Stray magnetic fields from nearby machinery can upset the Hall sensor in a servo motor's encoder, so the plastic cover over it needs a screen inside; 20,000 a year. Heights are from the cover's inner floor, where the room is 35.2 mm square and has a locating peg 1.8 mm across at (0, -11). A round board 32 mm across lies between 14.4 and 16 mm, the code disc between 17.4 and 18.4 mm, and an aluminium bracket closes the room at 26.5 mm, while nine leads side by side, 8.6 mm wide in all, leave through the +y wall at a height of 9 mm.

A field is best led round the sensor through iron, so the screen is a closed-bottom cup of mild steel. DC01, 0.5 mm thick, draws well and is zinc-plated against rust.

The cup is 34.5 mm outside, which fits the room and leaves 0.75 mm round the board. At 22 mm high it stands 3.6 mm past the disc, so both sensor and disc sit inside its rim, but not deep. The mouth is 33.5 mm wide and the aluminium over it does not stop a steady field, so a good part of one along the cup's axis still reaches the sensor. Try the encoder in the strongest field expected before the drawing tools are ordered. The blank is about 63 mm across, 1.8 times the cup's diameter. That is near the limit for a single draw, so it is drawn twice, with a 2.5 mm outside radius at the floor.

A window 6 mm high, cut across the wall at +y, opens about 12 mm wide for the leads. It sits below the board, away from the sensor. A 2 mm hole in the floor drops over the peg and keeps the window facing the leads. Glue under the floor holds the cup down, as nothing else keeps it from lifting off the peg.

The part in CadQuery (millimetres):

```python
"""Magnetic shield."""

import cadquery as cq

SHIELD_D, SHIELD_H, SHIELD_T, SHIELD_R, SHIELD_NOTCH = 34.5, 22, 0.5, 2.5, 1.6
SHIELD_PEG_AT = (0, -11)
SHIELD_HOLE_D = 2
COVER_WALL = 2
Z_FEEDBACK = 11
PORT = (12.5, 6)


def shield_cup(inset, height):
    """The shield's outside (inset 0) or inside as a solid."""
    return (
        cq.Workplane("XY", origin=(0, 0, inset))
        .circle(SHIELD_D / 2 - inset)
        .extrude(height - inset)
        .faces("<Z")
        .edges()
        .fillet(SHIELD_R - inset)
    )


# the pigtail's window
window = (
    cq.Workplane("YZ")
    .center(SHIELD_D / 2 - SHIELD_NOTCH + PORT[1] / 2, Z_FEEDBACK - COVER_WALL)
    .rect(PORT[1], PORT[1])
    .extrude(SHIELD_D, both=True)
    .edges("|X")
    .fillet(SHIELD_T)
)

result = (
    shield_cup(0, SHIELD_H)
    .cut(shield_cup(SHIELD_T, SHIELD_H))
    .cut(window)
    .pushPoints([SHIELD_PEG_AT])
    .circle(SHIELD_HOLE_D / 2)
    .cutBlind(SHIELD_T)
)
```
